This is the body of a fanless DIN rail power supply. Places are depth/height in mm from its rear face and the case's underside, seen from the front.
- Room inside the cover: 40 wide, heights 0.8 to 124.4, depth 112.7 at mid-height, 111.5 at ±20, 106.7 beyond ±47. The cover's bends at the rear, top and bottom, have an inner radius of 0.8.
- M3 screws, left side: heat bars 41.5/18, 41.5/48, 61.5/90.5, 61.5/106.3; earth bracket 92.9/22.5; cover 96.6/120.2. Right side: cover 95.7/5, 108/53.9.
- M3 screws from behind: rail bracket at heights 56.4 and 76.1 (9 left), cover at 119.8.
- Board tongues, 1.6 thick: rear, 14.3 right, 7.6 long at heights 19 and 107.7; left side, depth 87.6, heights 3.8–12.2 and 110.5–121.4.
- 4 W enters from each of two heat bars; air up to 50 °C on 230 V, 40 °C on 115 V.
- Snap-on push: 60 N at the bottom edge.
- Other units may touch both sides.
- At most 0.15 kg; 200,000 a year.

The body must carry boards, heat bars and cover, spread 8 W and stay under 0.15 kg. It is a U of 5052-H32 aluminium, 1.52 mm thick, pierced, tapped and folded in a progressive die. Flat, it weighs about 260 × 123 × 1.52 mm × 2.68 g/cm³ = 0.13 kg. The same in steel would weigh 0.38 kg.

One sheet forms the back and both sides, so heat from the bars spreads without crossing a joint. The bends have an inner radius of one thickness.

The eight side holes are countersunk to 5.4 mm, because a raised head would keep the next unit off. The cone takes 1.0 mm of the wall.

At the back, three extruded collars make the M3 threads 2.8 mm long. The bare sheet would give only three turns. The slots are 2 mm wide for tongues of 1.6 mm. The front edges follow the cover's bow, 0.2 mm behind it.

The part in build123d (millimetres):

```python
"""Chassis."""

from math import radians, tan
from build123d import *

WIDTH, HEIGHT, DEPTH = 40, 125.2, 113.5
WALL, COVER_T, SEAM = 1.52, 0.76, 0.2
BOW, CROWN_HALF, CROWN_ANGLE, BOW_ANGLE = 6, 20, 3.5, 10
BOW_RADII = [20, 90, 50, 90, 20]
FRONT = BOW - DEPTH
LAP_NECK = (2, 5)
BACK_DROP = 0.7
WIRE_WINDOW_X = -96.6
TAB_X = -95.7
TAB_HOLE = 5
FRONT_TAB_DROP = 9
REAR_SCREW_Z = 119.8
M3 = 3
M3_CLEAR = 3.4
CSK_D = 5.4
WALL_COLLAR = 1.3
BRACKET_SCREWS = [(9, 76.1), (0, 56.4)]
BOARD_T = 1.6
BOARD_Y = -15.1
SLOT_W, BACK_SLOT_L, BACK_SLOTS = 2, 8.2, (107.7, 19)
TERMINAL_BOARD_DEPTH = 86.8
POLE_INSET = 9
OUT_TONGUE, IN_TONGUE = (-6, 5.5), (-3.5, 5.5)
BAR_SCREW = 3.5
DIODE_BAR = {"face": 65, "from": 82, "to": 122, "wall": (90.5, 106.3), "board": (88, 117), "device": 111.6, "pad": 0}
SWITCH_BAR = {"face": 45, "from": 12, "to": 58, "wall": (18, 48), "board": (28, 54), "device": 48, "pad": 0.3}
EARTH_H = 9
EARTH_Y = -13.5
FAR_SIDE = Plane((0, WIDTH / 2, 0), x_dir=(-1, 0, 0), z_dir=(0, 1, 0))


def strip(points, thickness, radii):
    """Section of a bent strip: metal lies left of the points; radii are the inner ones."""
    corners = [Vector(p) for p in points]
    radii = radii if isinstance(radii, list) else [radii] * (len(corners) - 2)
    outer = [(b - a).cross(c - b).Z > 0 for a, b, c in zip(corners, corners[1:], corners[2:])]
    left = [(b - a).normalized().rotate(Axis.Z, 90) for a, b in zip(corners, corners[1:])]
    mitres = [(a + b) / (1 + a.dot(b)) for a, b in zip(left[:1] + left, left + left[-1:])]
    other = [p + m * thickness for p, m in zip(corners, mitres)]
    with BuildSketch() as section:
        with BuildLine():
            FilletPolyline(corners, radius=[r + thickness * o for r, o in zip(radii, outer)])
            FilletPolyline(other, radius=[r + thickness * (not o) for r, o in zip(radii, outer)])
            Line(corners[0], other[0])
            Line(corners[-1], other[-1])
        make_face()
    return section.sketch


def outline(*corners):
    """A face from corners (x, y) or (x, y, radius)."""
    with BuildSketch() as face:
        with BuildLine():
            Polyline([c[:2] for c in corners], close=True)
        make_face()
        for x, y, radius in (c for c in corners if len(c) == 3):
            fillet(face.vertices().sort_by_distance((x, y, 0))[0], radius)
    return face.sketch


def span(x0, x1, y0, y1, radius=0, mode=Mode.ADD):
    """A rectangle of the open sketch, by its edges."""
    with Locations(((x0 + x1) / 2, (y0 + y1) / 2)):
        if radius:
            RectangleRounded(abs(x1 - x0), abs(y1 - y0), radius, mode=mode)
        else:
            Rectangle(abs(x1 - x0), abs(y1 - y0), mode=mode)


def tapped_collar(thickness, height):
    """Extruded M3 collars at the open locations, whose z points out of the case."""
    top = (Align.CENTER, Align.CENTER, Align.MAX)
    Cylinder((M3 + thickness) / 2, thickness + height, align=top)
    Cylinder(M3 / 2, thickness + height, align=top, mode=Mode.SUBTRACT)


def bow(inset=0):
    """Corners (x, z) of the bowed front, from the top down."""
    drop = CROWN_HALF * tan(radians(CROWN_ANGLE))
    foot = CROWN_HALF + (BOW - drop) / tan(radians(BOW_ANGLE))
    half = [(BOW, foot), (drop, CROWN_HALF)]
    return [(inset - DEPTH + x, HEIGHT / 2 + z) for x, z in [*half, (0, 0), *[(x, -z) for x, z in half[::-1]]]]


CROWN = Pos(-DEPTH, 0, HEIGHT / 2) * Rot(Y=-CROWN_ANGLE)
TABS = [
    Plane(CROWN * Plane((0, -WIDTH / 2, -FRONT_TAB_DROP), x_dir=(0, -1, 0), z_dir=(0, 0, 1)).location),
    Plane((TAB_X, -WIDTH / 2, 0), x_dir=(0, -1, 0), z_dir=(-1, 0, 0)),
    Plane((WIRE_WINDOW_X, WIDTH / 2, HEIGHT), x_dir=(0, 1, 0), z_dir=(-1, 0, 0)),
]
COVER_SCREWS = [tab.location * Pos(0, TAB_HOLE) * Rot(Y=90) for tab in TABS]
BAR_SCREWS = [FAR_SIDE.location * Pos(bar["face"] - BAR_SCREW, z) for bar in (DIODE_BAR, SWITCH_BAR) for z in bar["wall"]]
EARTH_SCREW = FAR_SIDE.location * Pos(TERMINAL_BOARD_DEPTH + BOARD_T + EARTH_H / 2, POLE_INSET - EARTH_Y)
BACK_THREADS = [Plane.YZ.location * Pos(y, z) for y, z in [*BRACKET_SCREWS, (0, REAR_SCREW_Z)]]

edge, y = COVER_T + SEAM, WIDTH / 2
with BuildPart() as chassis:
    with BuildSketch():
        add(strip([(-DEPTH, -y), (0, -y), (0, y), (-DEPTH, y)], WALL, WALL))
    extrude(amount=HEIGHT)
    with BuildSketch(Plane.XZ):
        front = [(*corner, radius) for corner, radius in zip(bow(edge), BOW_RADII)]
        # the back is lower than the sides, and clears the cover's bends
        rear = [(-LAP_NECK[1], edge), (-2 * WALL - SEAM, edge + BACK_DROP), (1, edge + BACK_DROP)]
        add(outline(*rear, *[(x, HEIGHT - z) for x, z in rear[::-1]], (FRONT + edge, HEIGHT - edge, 1), *front, (FRONT + edge, edge, 1)))
    extrude(amount=WIDTH, both=True, mode=Mode.INTERSECT)
    # slots for the main board's tongues
    with BuildSketch(Plane.YZ):
        with Locations([(BOARD_Y + BOARD_T / 2, z) for z in BACK_SLOTS]):
            RectangleRounded(SLOT_W, BACK_SLOT_L, 0.3)
    extrude(amount=-WALL, mode=Mode.SUBTRACT)
    # slots for the terminal boards
    with BuildSketch(FAR_SIDE):
        depth = TERMINAL_BOARD_DEPTH + (BOARD_T - SLOT_W) / 2
        span(depth, depth + SLOT_W, *[HEIGHT - POLE_INSET + end for end in OUT_TONGUE], 0.3)
        span(depth, depth + SLOT_W, *[POLE_INSET - end for end in IN_TONGUE], 0.3)
    extrude(amount=-WALL, mode=Mode.SUBTRACT)
    with Locations(*COVER_SCREWS, *BAR_SCREWS, EARTH_SCREW):
        CounterSinkHole(M3_CLEAR / 2, CSK_D / 2, WALL, 90)
    with Locations(BACK_THREADS):
        tapped_collar(WALL, WALL_COLLAR)

result = chassis.part
```
